Top half of a splash cover over a robot's shoulder drive; it must come off while the robot hangs. 300 a year, and larger robots will use the same one.

Datum: shoulder axis; y along the drive, z up.
- Lower half's rim at z 66: 178 wide, end crowned at y 345 (radius 260, corners 55). Foam gasket on it, 3 thick, to be squeezed to 2.
- Four M3 inserts, heads 2 over the rim, at (±81.5, 156), (±77, 307).
- A steel plate, z 86 to 105.5, ends at y 130 and carries a foam seal there. Nothing may stand over its top. The robot's frame stands on it with posts 100 high or more.
- On the +x side the lower rim climbs from z 66 at y 88 to z 86 at y 73; the gap from there to y 130, under the plate, must be closed to drips and splashes, but may breathe: the drive inside is itself sealed. On the -x side the lower half climbs to the plate, from y 131.2 at z 66 to y 129.5 at z 86.
- Cables inside reach z 82, and the motor's adapter z 85.7 (x -40 to 70, y 118 to 150).
- Drips and splashes, 5 to 40 °C.

The lid has deep screw wells and a wing, which suit moulding better than forming from sheet, and other robots share the tool. ABS with 3 mm walls (2.5 at the front, 2.3 round the wells) and 1° of draft leaves a plain two-part mould, parted along the rim.

The top is level with the plate at 105.5, with a 6 mm bevel round it. Four wells, 6.5 across, lead the M3 heads down to a 2.5 floor that bears on the inserts. The inserts, not the fitter, thus set the foam at 2. A rebate leaves a thin lip outside the gasket. At z 66 this lip would meet the lower rim itself and could stop the lid before the inserts do, so it ends at z 66.3; the wing's slanted edge keeps the same 0.3 over the rim.

A wing on the +x side runs on under the plate and closes the gap, but for a slot. It stays 1.6 below the plate, so the lid can slide in 1.4 high, 0.4 over the uncompressed foam, and is then set down. The slot of 1.6 stays open, and the covers breathe there. The plate reaches 45 or more past it and keeps off drips; a little of a hard splash from the side can get in, and meets the sealed drive. The same goes for the seam of 0.3 under the wing, as the gasket starts only at y 132.5. By itself the lid thus misses the brief, so the plate's designer is asked for a foam strip 25 thick, stuck under the plate outside the wing, from x 90 to 100 and y 73 to 133, 3 past the plate's end. It hangs to z 61, 5 below the lower rim, and hides slot and seam, which still breathe; the lid slides past it with 1 to spare. The lid comes off the same way, past the frame.

CAD program (build123d, mm):

```python
"""Lid."""

import math
from build123d import *

CLEAR = {3: 3.4, 4: 4.5, 5: 5.5, 6: 6.6, 8: 9, 10: 11, 16: 17.5}
PLATE_UP, PLATE_T = 86, 19.5  # its underside over the shoulder axes; 20 plate, ground flat
PAD_Y1 = 130
WALL = 3
SEAM = 66
COVER_HALF, COVER_END, COVER_CORNER, COVER_CROWN = 89, 345, 55, 260
SIDE_DRAFT = 1
WING_TOP = 73
WING_FOOT = 88
SEAM_GAP = 0.3  # between the lid's lip and the lower rim, so that the lid bears on the inserts alone
WING_ROOM = 1.6
LID_Y0, LID_BEVEL = PAD_Y1 + 1.5, 6
LID_SCREWS = [(side * x, y) for x, y in ((81.5, 156), (77, 307)) for side in (1, -1)]
WELL_D, WELL_BOSS, WELL_FLOOR = 6.5, 11, 2.5
FOAM_GAP = 2
REBATE_IN = 1.3
LOW = (Align.CENTER, Align.CENTER, Align.MIN)
HIGH = (Align.CENTER, Align.CENTER, Align.MAX)


def polar(r, angle, centre=(0, 0)):
    return centre[0] + r * math.cos(math.radians(angle)), centre[1] + r * math.sin(math.radians(angle))


def slope(angle):
    return math.tan(math.radians(angle))


def on_face(z, points, down=False):
    """Places for holes that enter a level face from above, or from below."""
    return [Pos(x, y, z) * Rot(180 * down, 0, 0) for x, y in points]


def cover_wire(half, end, corner, crown, z, y0, near=None, near_z=None):
    """A cover's outline: square at y0, crowned at its far end. near, near_z: its half width and height at y0, if they differ."""
    start = (half if near is None else near, y0, z if near_z is None else near_z)
    centre = (half - corner, end - crown + math.sqrt((crown - corner) ** 2 - (half - corner) ** 2))
    blend = math.degrees(math.acos(centre[0] / (crown - corner)))
    side, middle, top = ((*polar(corner, a, centre), z) for a in (0, blend / 2, blend))
    left = lambda p: (-p[0], p[1], p[2])
    with BuildLine() as outline:
        Polyline(left(start), start, side)
        ThreePointArc(side, middle, top)
        ThreePointArc(top, (0, end, z), left(top))
        ThreePointArc(left(top), left(middle), left(side))
        Line(left(side), left(start))
    return Wire(outline.edges())


def seam_wire(inset, z, y0):
    return cover_wire(COVER_HALF - inset, COVER_END - inset, COVER_CORNER - inset, COVER_CROWN - inset, z, y0)


def lid_prism(rows, y0):
    """A body through the seam's outline at (inset, z), with the lid's draft."""
    return Solid.make_loft([seam_wire(inset + (z - SEAM) * slope(SIDE_DRAFT), z, y0) for inset, z in rows], ruled=True)


def lid_outside():
    top, reach = PLATE_UP + PLATE_T, 2 * COVER_HALF
    with BuildPart() as body:
        add(lid_prism([(0, SEAM - 5), (0, top - LID_BEVEL), (LID_BEVEL, top)], WING_TOP - 10))
        lean = (top - SEAM + 10) * slope(SIDE_DRAFT)
        front = [(0, SEAM - 10), (LID_Y0, SEAM - 10), (LID_Y0 + lean, top + 1), (0, top + 1)]
        with BuildSketch(Plane.YZ):
            Polygon(*front, align=None)
        ahead = extrude(amount=reach, both=True, mode=Mode.PRIVATE)
        with BuildSketch(Plane.XZ):  # the wing that runs on under the plate, on the +x side
            inside = lambda z: (COVER_HALF - WALL - (z - SEAM) * slope(SIDE_DRAFT), z)
            Polygon(inside(SEAM - 10), (reach, SEAM - 10), (reach, PLATE_UP - WING_ROOM), inside(PLATE_UP - WING_ROOM), align=None)
        wing = extrude(amount=reach, dir=(0, 1, 0), mode=Mode.PRIVATE)
        add(ahead - wing, mode=Mode.SUBTRACT)
    return body.part


def lid_room():
    """The room under the lid, with the gasket's rebate, round the screw wells."""
    top, reach, foot = PLATE_UP + PLATE_T - WALL, 2 * COVER_HALF, SEAM + FOAM_GAP
    with BuildPart() as room:
        add(lid_prism([(WALL, SEAM - 10), (WALL, top - LID_BEVEL + 1.8), (WALL + LID_BEVEL - 1.8, top)], LID_Y0 - 10))
        with BuildSketch(Plane.YZ):  # the front wall, against the seal on the plate's end
            Polygon((0, PLATE_UP), (LID_Y0 + WALL, PLATE_UP), (LID_Y0 + WALL + 0.4, top + 1), (0, top + 1), align=None)
        extrude(amount=reach, both=True, mode=Mode.SUBTRACT)
        with Locations(*on_face(foot, LID_SCREWS)):
            Cone(WELL_BOSS / 2, WELL_BOSS / 2 + (top - SEAM) * slope(SIDE_DRAFT), top - SEAM, align=LOW, mode=Mode.SUBTRACT)
        extrude(Face(seam_wire(REBATE_IN, foot, WING_TOP)), 10, dir=(0, 0, -1))
    return room.part


def lid_wells():
    """The plugs of the lid's screw wells."""
    floor, depth = SEAM + FOAM_GAP + WELL_FLOOR, PLATE_UP + PLATE_T - SEAM
    with BuildPart() as wells:
        with Locations(*on_face(floor, LID_SCREWS)):
            Cone(WELL_D / 2, WELL_D / 2 + depth * slope(SIDE_DRAFT), depth, align=LOW)
            Cylinder(CLEAR[3] / 2, WELL_FLOOR, align=HIGH)
    return wells.part


def over_lid_rim(reach=500):
    """All that lies over the lid's rim, which rises at the wing's tip."""
    rim, top = SEAM + SEAM_GAP, PLATE_UP + SEAM_GAP
    with BuildPart() as over:
        with BuildSketch(Plane.YZ):
            Polygon((reach, rim), (reach, reach), (-reach, reach), (-reach, top), (WING_TOP, top), (WING_FOOT, rim), align=None)
        extrude(amount=reach, both=True)
    return over.part


with BuildPart() as lid:
    add(lid_outside())
    add(lid_room(), mode=Mode.SUBTRACT)
    add(over_lid_rim(), mode=Mode.INTERSECT)
    add(lid_wells(), mode=Mode.SUBTRACT)

result = lid.part
```
